Between a servo motor's rear shield and its encoder cover sits a housing 43 mm long, which carries the signal connector and steadies the encoder. Datum: its front face; x right seen from behind, y up. "x4" means each quarter turn.

- Rear shield: spigot 41.94 by 2.5, flat face for an O-ring; M4 x 40 screws at (-25, 43.5) x4, entering the shield by 8
- Cover at 43: M4 screws at (25, 43.5) x4, entering 11; locating tongues 3 long on diameter 81.88; an O-ring joint
- Encoder support: M3 screws at (±32.5, 0), seat at 28.5; the 56 mm encoder lies behind it, a 14.5 mm shaft passes through
- Connector: centre x 11, 27 back, seat 47.2 above the axis; 25.6 collar, M14 x 1 bush 7.5 long, 2.9 mm locating nose 7 to the left, 18 mm nut inside
- Sensor lead at (27, 15.5)

Outline 96 square with 18 mm corner channels. IP65, about 100 °C. 20,000 a year.

This is a die casting in A380, open to the rear, with a 3.5 mm web in front. The web's 42 mm bore fits the spigot, and a groove 1.5 deep in its face takes a 72 x 2 O-ring.

The rear rim seals with a 1.5 mm cord in a groove 1.1 deep, a squeeze of 27%. The groove follows the inner wall: round under the corner channels, with a bay behind each flat. All eight body screws stay outside it. The front screws' heads sit in corner pockets 11 deep, reached from behind before the cover goes on.

Two 9 mm posts, each tied to the wall by a 4.5 mm rib, carry the encoder support.

The connector's bush clamps 3.2 mm of wall. A 19 mm seat is cut inside for its nut, which would otherwise foul the edge of the bay. The cored pocket beside it steps aside to leave metal round that seat. A 3 mm notch takes the nose.

CAD program (FreeCAD, mm):

```python
"""Connector segment."""

import math

import FreeCAD as App
import Part
from FreeCAD import Vector

FRAME, FLAT, CHANNEL_R, EDGE_R = 96, 60, 7.5, 1.5
HALF = FRAME / 2
FRONT_L = 38
SHELL_L = 65
REAR_L = 40
SEGMENT_L = 43
SEAM = 0.35
REAR_Z = FRONT_L + SHELL_L
SEGMENT_Z = REAR_Z + REAR_L
DRAFT = 0.75
CORE_DRAFT = 1.3
BOSS_DRAFT = 3
STOCK, LEAD_IN, CAST_R, CORE_R = 0.5, 0.5, 1.5, 0.8
WALL = 2.5
PIN_REACH = 2.9
NARROW_END_SKIN = 2.1
RELIEF_R = 2.3
SCREW_FLOOR = 4.5
GASKET_GROOVE_W = 2.1
GASKET_GROOVE_DEEP = 1.1
GASKET_LAND = 1
GASKET_R, GASKET_X, GASKET_Y, GASKET_BEND = 42.8, 17.8, 45.9, 4.2
COVER_SCREW_AT = (25, 43.5)
SEGMENT_SCREW_AT = (-COVER_SCREW_AT[0], COVER_SCREW_AT[1])
SCREW_D = 4
SCREW_HOLE = 4.5
BOSS_L, BOSS_THREAD, BOSS_DRILL = 12, 14, 16  # tap and drill run out of a boss into its pocket
SPIGOT_D = 42
SENSOR_HOLE_AT, SENSOR_HOLE = (27, 15.5), 7
POCKET_AT, POCKET_L, POCKET_R, SEGMENT_CAST_L = (-20, 39), 11, 3, SEGMENT_L + STOCK
O_RING, O_GROOVE_W, O_GROOVE_DEEP = (72, 2), 2.7, 1.5
SEGMENT_WEB, POST_X, POST_D, POST_RIB, POST_FACE_D, POST_THREAD, POST_DRILL = 3.5, 32.5, 9, 4.5, 12, 7, 9
COVER_SEAT_D = 82
COVER_SEAT_L = 3.5
ENCODER_Z = 172
LEAF_T = 0.5
LEAF_SCREW_D = 3
POST_Z = ENCODER_Z - LEAF_T - SEGMENT_Z
SIGNAL_X = 11
SIGNAL_Z = 170
SEAT_Y = 47.2
SEAT_D = 26.5
STUB_D = 14
STUB_HOLE = 14.2
NOSE_HOLE = 3
NUT_SEAT_D = 19
NUT_GRIP = 3.2
NUT_ROOM = 13
NUT_WALL = 1.5
NUT_STEP_Z = SIGNAL_Z - SEGMENT_Z - NUT_SEAT_D / 2 - WALL

# centres of the gasket's bends: round the end of a bay, and from the bay into the main circle
BAY_X, BAY_Y = GASKET_X - GASKET_BEND, GASKET_Y - GASKET_BEND
NECK_X = GASKET_X + GASKET_BEND
NECK_Y = math.sqrt((GASKET_R + GASKET_BEND) ** 2 - NECK_X ** 2)
NECK_ANGLE = math.degrees(math.atan2(NECK_Y, NECK_X))

ORIGIN, Y_AXIS, Z_AXIS = Vector(0, 0, 0), Vector(0, 1, 0), Vector(0, 0, 1)


def polar(r, angle):
    return r * math.cos(math.radians(angle)), r * math.sin(math.radians(angle))


def round_about(at, count=4):
    """A place, repeated evenly about the axis."""
    return [polar(math.hypot(*at), math.degrees(math.atan2(at[1], at[0])) + k * 360 / count) for k in range(count)]


SEGMENT_SCREWS, COVER_SCREWS = round_about(SEGMENT_SCREW_AT), round_about(COVER_SCREW_AT)
POSTS = round_about((POST_X, 0), 2)


# An outline is a list of arcs (x, y, radius, start angle, end angle), joined by tangent lines.
# It runs counterclockwise, so its hollow arcs run clockwise.


def four_sides(arcs):
    """The arcs of one side, repeated on all four."""
    outline = []
    for k in range(4):
        for x, y, r, start, end in arcs:
            cx, cy = round_about((x, y))[k]
            outline.append((cx, cy, r, start + 90 * k, end + 90 * k))
    return outline


def outline_wire(outline, z, grow=0.0):
    """The outline at a height, moved outwards by grow."""
    arcs = []
    for x, y, r, start, end in outline:
        r += grow if end > start else -grow
        points = []
        for angle in (start, (start + end) / 2, end):
            dx, dy = polar(r, angle)
            points.append(Vector(x + dx, y + dy, z))
        arcs.append(points)
    edges = []
    for i, points in enumerate(arcs):
        last = arcs[i - 1][2]
        if last.distanceToPoint(points[0]) > 1e-6:
            edges.append(Part.LineSegment(last, points[0]).toShape())
        edges.append(Part.Arc(*points).toShape())
    return Part.Wire(edges)


def body_outline():
    corner_x, corner_y = HALF - EDGE_R, FLAT / 2 - EDGE_R
    channel = FLAT / 2 + CHANNEL_R
    return four_sides([
        (corner_x, -corner_y, EDGE_R, -90, 0),
        (corner_x, corner_y, EDGE_R, 0, 90),
        (channel, channel, CHANNEL_R, -90, -180),
    ])


def gasket_outline(grow=0.0):
    """The middle of the cover's O-ring, or a line beside it: round under the channels, with a bay behind each flat."""
    return four_sides([
        (NECK_X, NECK_Y, GASKET_BEND - grow, 180 + NECK_ANGLE, 180),
        (BAY_X, BAY_Y, GASKET_BEND + grow, 0, 90),
        (-BAY_X, BAY_Y, GASKET_BEND + grow, 90, 180),
        (-NECK_X, NECK_Y, GASKET_BEND - grow, 0, -NECK_ANGLE),
        (0, 0, GASKET_R + grow, 180 - NECK_ANGLE, 90 + NECK_ANGLE),
    ])


def room_outline():
    """The inside of segment and cover."""
    return gasket_outline(-GASKET_GROOVE_W / 2 - GASKET_LAND)


def oblong(x0, y0, x1, y1, r):
    return [
        (x1 - r, y0 + r, r, -90, 0),
        (x1 - r, y1 - r, r, 0, 90),
        (x0 + r, y1 - r, r, 90, 180),
        (x0 + r, y0 + r, r, 180, 270),
    ]


def drafted(outline, wide_z, narrow_z, angle, end_r=0, end_chamfer=0):
    """A prism that narrows from one height to the other, with its narrow end rounded or chamfered."""
    deep = abs(narrow_z - wide_z)
    way = 1 if narrow_z > wide_z else -1
    slope = math.tan(math.radians(angle))
    wires = [outline_wire(outline, wide_z)]
    if end_chamfer:
        wires.append(outline_wire(outline, narrow_z - way * end_chamfer, -slope * (deep - end_chamfer)))
    wires.append(outline_wire(outline, narrow_z, -slope * deep - end_chamfer))
    prism = Part.makeLoft(wires, True, True)
    if end_r:
        prism = prism.makeFillet(end_r, [e for e in prism.Edges if abs(e.CenterOfMass.z - narrow_z) < 1e-3])
    return prism


def drafted_disc(d, wide_z, narrow_z, angle):
    deep = abs(narrow_z - wide_z)
    way = 1 if narrow_z > wide_z else -1
    narrow_r = d / 2 - deep * math.tan(math.radians(angle))
    return Part.makeCone(d / 2, narrow_r, deep, Vector(0, 0, wide_z), Vector(0, 0, way))


def cored(d, mouth_z, end_z):
    """What a core pin leaves, with the draft that its depth asks for."""
    return drafted_disc(d, mouth_z, end_z, round(9.5 / math.sqrt(abs(end_z - mouth_z)), 1))


def cored_start(d, mouth_z, way):
    return cored(d, mouth_z, mouth_z + way * PIN_REACH * d)


def relief_outline(beside_nut=False):
    """A pocket in the right end of the top flat, outside the gasket or the wall round the connector's nut."""
    right_x = FLAT / 2 - NARROW_END_SKIN - RELIEF_R
    top_y = HALF - NARROW_END_SKIN - RELIEF_R
    low_r = GASKET_R + RELIEF_R
    right_y = math.sqrt(low_r ** 2 - right_x ** 2)
    right_angle = math.degrees(math.atan2(right_y, right_x))
    outline = [
        (right_x, right_y, RELIEF_R, right_angle - 180, 0),
        (right_x, top_y, RELIEF_R, 0, 90),
    ]
    if beside_nut:
        # the segment's sealed wall, widened past the seat of the signal connector's nut
        left_x = SIGNAL_X + NUT_WALL + NUT_SEAT_D / 2 + RELIEF_R
        left_y = math.sqrt(low_r ** 2 - left_x ** 2)
        left_angle = math.degrees(math.atan2(left_y, left_x))
        return outline + [
            (left_x, top_y, RELIEF_R, 90, 180),
            (left_x, left_y, RELIEF_R, 180, 180 + left_angle),
            (0, 0, GASKET_R, left_angle, right_angle),
        ]
    reach, rise = GASKET_BEND + RELIEF_R, top_y - BAY_Y
    left_x = BAY_X + math.sqrt(reach ** 2 - rise ** 2)
    left_angle = math.degrees(math.asin(rise / reach))
    return outline + [
        (left_x, top_y, RELIEF_R, 90, 180 + left_angle),
        (BAY_X, BAY_Y, GASKET_BEND, left_angle, 0),
        (NECK_X, NECK_Y, GASKET_BEND, 180, 180 + NECK_ANGLE),
        (0, 0, GASKET_R, NECK_ANGLE, right_angle),
    ]


def relief(end, outline, mouth_z, floor_z):
    """A pocket in the right (1) or left (-1) end of the top flat, its wall and rounded floor edge swept along the outline."""
    lean = math.radians(CORE_DRAFT)
    round_z = floor_z - CORE_R
    round_out = -(CORE_R + (round_z - mouth_z) * math.sin(lean)) / math.cos(lean)
    profile = [(0, mouth_z)]
    for angle in (CORE_DRAFT, (CORE_DRAFT + 90) / 2, 90):
        out, up = polar(CORE_R, angle)
        profile.append((round_out + out, round_z + up))

    faces = [Part.Face(outline_wire(outline, mouth_z)), Part.Face(outline_wire(outline, floor_z, round_out))]
    for i, (x, y, r, start, end_angle) in enumerate(outline):
        way = 1 if end_angle > start else -1
        points = [Vector(r + way * out, 0, z) for out, z in profile]
        last_x, last_y, last_r, _, last_angle = outline[i - 1]
        dx, dy = polar(r, start)
        last_dx, last_dy = polar(last_r, last_angle)
        line = math.hypot(x + dx - last_x - last_dx, y + dy - last_y - last_dy)
        place = App.Placement(Vector(x, y, 0), App.Rotation(Z_AXIS, start))
        for edge in (Part.LineSegment(*points[:2]).toShape(), Part.Arc(*points[1:]).toShape()):
            swept = [edge.revolve(ORIGIN, Vector(0, 0, way), abs(end_angle - start))]
            if line > 1e-6:
                swept.append(edge.extrude(Vector(0, -way * line, 0)))
            for face in swept:
                face.Placement = place
                faces.append(face)
    skin = Part.makeCompound(faces)
    skin.sewShape()
    pocket = Part.makeSolid(skin)
    return pocket if end > 0 else pocket.mirror(ORIGIN, Vector(1, 0, 0))


def turned(*profile):
    """A solid of revolution about z, from corners given as (diameter, z)."""
    points = [Vector(d / 2, 0, z) for d, z in profile]
    return Part.Face(Part.makePolygon(points + points[:1])).revolve(ORIGIN, Z_AXIS, 360)


def ring(inner, outer, z0, z1):
    return turned((inner, z0), (outer, z0), (outer, z1), (inner, z1))


PITCH = {2.5: 0.45, 3: 0.5, 4: 0.7, 5: 0.8, 6: 1}  # ISO 261 coarse
POINT = math.tan(math.radians(20)) / 2  # height of a 140 degree drill point, in diameters


def blind_hole(d, deep, drill_d, drilled, z, way):
    """A tapped or reamed hole with the rest of its drilled hole, from the face at z; way is 1 or -1 along z."""
    corners = [(0, 0), (d + LEAD_IN, 0), (d, LEAD_IN / 2), (d, deep), (drill_d, deep), (drill_d, drilled), (0, drilled + POINT * drill_d)]
    return turned(*[(across, z + way * down) for across, down in corners])


def tapped(d, deep, drilled, z, way):
    return blind_hole(d, deep, d - PITCH[d], drilled, z, way)


def post_outline():
    """A round post, tied to the wall by a rib."""
    bend_y = POST_RIB / 2 + CAST_R
    bend_x = math.sqrt((POST_D / 2 + CAST_R) ** 2 - bend_y ** 2)
    angle = math.degrees(math.atan2(bend_y, bend_x))
    return [
        (POST_X, 0, POST_D / 2, angle, 360 - angle),
        (POST_X + bend_x, -bend_y, CAST_R, 180 - angle, 90),
        (HALF - POST_RIB / 2, 0, POST_RIB / 2, -90, 90),  # ends inside the wall
        (POST_X + bend_x, bend_y, CAST_R, -90, angle - 180),
    ]


def segment_pocket():
    x, y = POCKET_AT
    return drafted(oblong(x - 16, y, x, y + 16, POCKET_R), SEGMENT_CAST_L, SEGMENT_L - POCKET_L, 2)


def turns(shape, angles=(0, 90, 180, 270)):
    """Copies of a shape, turned about the axis."""
    return [shape.rotated(ORIGIN, Z_AXIS, angle) for angle in angles]


def at_places(shape, places):
    return [shape.translated(Vector(x, y, 0)) for x, y in places]


def cut_all(shape, tools):
    for tool in tools:
        shape = shape.cut(tool)
    return shape


def connector_segment_casting():
    back = SEGMENT_CAST_L
    casting = drafted(body_outline(), back, -STOCK, DRAFT, end_chamfer=SEAM + STOCK)
    room = drafted(room_outline(), back, SEGMENT_WEB, CORE_DRAFT, CORE_R)
    # posts for the torque support
    room = cut_all(room, turns(drafted(post_outline(), 0, POST_Z + STOCK, CORE_DRAFT), (0, 180)))
    casting = casting.cut(room)
    casting = casting.cut(drafted_disc(SPIGOT_D - 2 * STOCK, SEGMENT_WEB, -STOCK, BOSS_DRAFT))
    casting = cut_all(casting, at_places(drafted_disc(SENSOR_HOLE, SEGMENT_WEB, -STOCK, 2 * BOSS_DRAFT), [SENSOR_HOLE_AT]))
    # corner pockets for the screw heads
    casting = cut_all(casting, turns(segment_pocket()))
    # cored bosses and pockets
    casting = cut_all(casting, at_places(cored_start(SCREW_D - 1.2, back, -1), COVER_SCREWS))
    casting = cut_all(casting, turns(relief(-1, relief_outline(), -STOCK, SEGMENT_L - POCKET_L - SCREW_FLOOR)))
    casting = cut_all(casting, turns(relief(1, relief_outline(), -STOCK, SEGMENT_L - BOSS_L), (90, 180, 270)))
    # the pocket beside the signal connector is open to the outside, and steps aside to leave a wall round the nut's seat
    for beside_nut, floor in ((False, NUT_STEP_Z), (True, SEGMENT_L - BOSS_L)):
        casting = casting.cut(relief(1, relief_outline(beside_nut), -STOCK, floor))
    return casting


def seat_bore(d, y0, y1, x=0.0):
    """A bore square to a connector's seat on top of the casting, with x and y from the middle of the seat."""
    return Part.makeCylinder(d / 2, y1 - y0, Vector(SIGNAL_X + x, SEAT_Y + y0, SIGNAL_Z - SEGMENT_Z), Y_AXIS)


groove = sum(O_RING)
segment = connector_segment_casting()
segment = segment.common(Part.makeCylinder(FRAME, SEGMENT_L))
# groove for the cover's O-ring
down = Vector(0, 0, -GASKET_GROOVE_DEEP)
gasket_outer = Part.Face(outline_wire(gasket_outline(GASKET_GROOVE_W / 2), SEGMENT_L)).extrude(down)
gasket_inner = Part.Face(outline_wire(gasket_outline(-GASKET_GROOVE_W / 2), SEGMENT_L)).extrude(down)
segment = segment.cut(gasket_outer.cut(gasket_inner))
# registers for the rear shield and the cover, and the O-ring's groove
segment = cut_all(segment, [
    turned((0, 0), (SPIGOT_D + 2 * LEAD_IN, 0), (SPIGOT_D, LEAD_IN), (SPIGOT_D, SEGMENT_WEB), (0, SEGMENT_WEB)),
    ring(0, COVER_SEAT_D, SEGMENT_L - COVER_SEAT_L, SEGMENT_L),
    ring(groove - O_GROOVE_W, groove + O_GROOVE_W, 0, O_GROOVE_DEEP),
])
screw_hole = Part.makeCylinder(SCREW_HOLE / 2, SEGMENT_L + 2, Vector(0, 0, -1))
segment = cut_all(segment, at_places(screw_hole, SEGMENT_SCREWS))
segment = cut_all(segment, at_places(tapped(SCREW_D, BOSS_THREAD, BOSS_DRILL, SEGMENT_L, -1), COVER_SCREWS))
segment = cut_all(segment, at_places(ring(0, POST_FACE_D, POST_Z, SEGMENT_L), POSTS))
segment = cut_all(segment, at_places(tapped(LEAF_SCREW_D, POST_THREAD, POST_DRILL, POST_Z, -1), POSTS))
# seat of the signal connector
segment = segment.cut(seat_bore(SEAT_D, 0, 1))
# its bore, the seat of its nut, and the notch that clocks it
segment = cut_all(segment, [
    seat_bore(STUB_HOLE, -NUT_GRIP, 0),
    seat_bore(NUT_SEAT_D, -NUT_ROOM, -NUT_GRIP),
    seat_bore(NOSE_HOLE, -NUT_GRIP, 0, -STUB_D / 2),
])

result = segment.removeSplitter()
Part.show(result)
```
